This upright plate raises and lowers a plotter's pen unit, driven by a pinion. Measure from the pinion's axis at writing height, x to the right and z up; the plate travels 1 mm down and 14 mm up from there. The pinion has 12 teeth of module 1 at 20°, shifted by 0.3, with a tip radius of 7.3 mm. Behind the plate are a guide block with M2 threads at x ±6, z -43.5 and -56.5, and a fixed 4 mm pin at x 14, z -43 that must end the travel. Two motor screws, at (-15.5, 15.5) and (15.5, -15.5), must stay within reach of a key. In front, the pen unit needs M3 threads at x -17.5 and 7.5 and M2 threads at x -5, all at z -36 and -66. Tooth force is 20 N, and a hand can put 50 N on the pin. Yearly need: 400.

Cutting the rack into the plate itself saves a separate rack and its alignment. The pinion turns in a window, with teeth along the right edge and 1.2 mm of clearance on the plain left side. Ten gaps cover the 15 mm of travel. The shifted pinion puts the rack's pitch line 6.3 mm from its axis, and I widen the gaps for 0.15 mm of backlash.

The plate is 5052 aluminium, 43 x 94 x 4 mm. A tooth loaded at its tip sees about 20 x 1.9 / 3.0 = 13 MPa at the root. The outline is laser cut and the teeth are milled; a root radius of 0.55 mm lets a 1 mm cutter in.

A slot 5 mm wide and 19 mm long gives the 4 mm pin exactly 15 mm. Four 4 mm holes follow the motor's square, and two of them let a key through to the motor screws when the plate is raised 1.5 mm.

The part in OpenSCAD (millimetres):

```openscad
// Rack plate, drawn lying on its back: from the pinion's axis x runs to the right and y up (the brief's z); z runs from the back face to the front.

$fn = 96;
eps = 0.01;

CLEAR_M2 = 2.4;
SIDES = [-1, 1];
PLATE_T = 4;
PLATE_R = 5;
MGN7_PITCH = 15;
MGN7_GRID = [12, 13];
FLOAT_RAIL_L = 40;
FLOAT_RAIL_FIXED = [0, 2];
MOTOR_GRID = 31;
LIFT_Z = 148;
MODULE = 1;
TEETH = 12;
SHIFT = 0.3;
PRESSURE = 20;
BACKLASH = 0.15;
PITCH_R = MODULE * TEETH / 2;
RACK_X = PITCH_R + SHIFT * MODULE;
RACK_W = 43;
RACK_Z = [-75, 19];
RACK_GAPS = [-7:2];
ROOT_R = 0.55;
ACCESS_D = 4;
ACCESS_Z = -1.5;
WINDOW_X = -8.5;
WINDOW_Z = [-25, 9];
WINDOW_R = 1;
LIFT_BLOCK_Z = -50;
LIFT_RANGE = [-1, 14];
STOP_PIN = [14, -43];
STOP_PIN_D = 4;
TOOL_X = -5;
TOOL_Z = 97;
CARRIER_GRID = [25, 30];

function grid(dx, dy) = [for (i = SIDES, j = SIDES) [i * dx / 2, j * dy / 2]];

// A rounded outline, centred in x, between two heights.
module span(width, ends, radius) {
    translate([0, (ends[0] + ends[1]) / 2])
        offset(r = radius)
            square([width - 2 * radius, ends[1] - ends[0] - 2 * radius], center = true);
}

function rail_holes(pitch, length) =
    let (count = floor((length - pitch / 2) / pitch) + 1)
    [for (k = [0:count - 1]) (k - (count - 1) / 2) * pitch];

GAP_HALF = PI * MODULE / 4 + BACKLASH / 2;
RACK_ROOT_X = (GAP_HALF - ROOT_R / cos(PRESSURE)) / tan(PRESSURE);
RACK_MOUTH = [-MODULE, GAP_HALF + MODULE * tan(PRESSURE)];

// From places on the carrier to places on the rack plate.
function on_rack(places) = [for (p = places) [p[0] + TOOL_X, p[1] + TOOL_Z - LIFT_Z]];

LIFT_BLOCK_SCREWS = [for (p = grid(MGN7_GRID[0], MGN7_GRID[1])) [p[0], LIFT_BLOCK_Z + p[1]]];
CARRIER_SCREWS = grid(CARRIER_GRID[0], CARRIER_GRID[1]);
FLOAT_RAIL_SCREWS = [for (k = FLOAT_RAIL_FIXED) [0, rail_holes(MGN7_PITCH, FLOAT_RAIL_L)[k]]];

module window() {
    translate([(WINDOW_X + RACK_X - MODULE) / 2, 0])
        span(RACK_X - MODULE - WINDOW_X, WINDOW_Z, WINDOW_R);
}

module gap() {
    hull() {
        translate([RACK_ROOT_X, 0])
            circle(r = ROOT_R);
        translate([RACK_MOUTH[0] - eps, -RACK_MOUTH[1]])
            square([eps, 2 * RACK_MOUTH[1]]);
    }
}

module stop_slot() {
    travel = LIFT_RANGE[1] - LIFT_RANGE[0];
    length = travel + STOP_PIN_D;
    width = STOP_PIN_D + 1;
    translate([STOP_PIN[0], STOP_PIN[1] - (LIFT_RANGE[0] + LIFT_RANGE[1]) / 2])
        hull()
            for (j = SIDES)
                translate([0, j * (length - width) / 2])
                    circle(d = width);
}

module holes(diameter, places) {
    for (p = places)
        translate(p)
            circle(d = diameter);
}

linear_extrude(PLATE_T)
    difference() {
        span(RACK_W, RACK_Z, PLATE_R);

        window();
        for (k = RACK_GAPS)
            translate([RACK_X, k * PI * MODULE])
                gap();

        stop_slot();

        holes(ACCESS_D, [for (p = grid(MOTOR_GRID, MOTOR_GRID)) [p[0], p[1] + ACCESS_Z]]);
        holes(CLEAR_M2, LIFT_BLOCK_SCREWS); // MGN7H block
        holes(3, on_rack(CARRIER_SCREWS)); // M3 for the carrier
        holes(2, on_rack(FLOAT_RAIL_SCREWS)); // M2 for the MGN7 rail in it
    }
```
